- Job: hold up the 4 mm ABS liner of a robot's scanner slot, at six places above the chassis.
- Datum: the top face of the chassis, a 6 mm steel plate. The liner's flat underside lies 60 mm above it.
- The chassis has a 7 mm hole under each place, reached from below. The liner must be free to shift about 1 mm when it is lined up with the covers.
- No screw head may show in the slot, which is wiped with disinfectant.
- The scanner's mounting plate comes within 14 mm of the nearest post's centre.
- A wiping hand may press one post with 100 N.
- Quantity: 1,800 a year.

No head may show in the slot, so the upper end is bonded to the liner and only the lower end is screwed. ABS rod suits this: it bonds to the ABS liner with the same glue as the covers.

The post is 59.9 mm long, which leaves 0.1 mm for the glue. At 18 mm diameter it covers the chassis's 7 mm hole with a ring 5.5 mm wide and clears the scanner's plate by 5 mm. A press of 100 N puts only 0.4 N/mm² on the 254 mm² end.

A hole 5 mm wide and 10 deep in the lower end takes a melted-in M4 insert. An M4 screw in the 7 mm hole has 1.5 mm of play each way, enough to line up the slot before tightening. Its button head is only 7.6 mm wide, so a 12 mm washer goes under it, which still laps the hole's edge by 1 mm at full play.

Sawing rod and drilling one hole in a jig needs no mould.

CAD program (CadQuery, mm):

```python
"""Ledge post, drawn upside down: z = 0 is the lower end, which stands on the chassis, and the end bonded to the liner lies at -z."""

import cadquery as cq

WALL, BOND = 4, 0.1  # covers, and the glue line between them
SLOT_Z = 206
SLOT_H = 68
PLATE_T = 6
RAISED_Z = 100
SLOT_POST_D = 18
SLOT_ROOM = SLOT_H + 4
RAISED_TOP = RAISED_Z + PLATE_T
GLUED = WALL + BOND

LEDGE_POST_L = SLOT_Z - SLOT_ROOM / 2 - GLUED - RAISED_TOP

post = (
    cq.Workplane("XY")
    .circle(SLOT_POST_D / 2)
    .extrude(-LEDGE_POST_L)
    .faces(">Z")
    .workplane()
    .hole(5, 10)  # takes an M4 insert
)

result = post
```
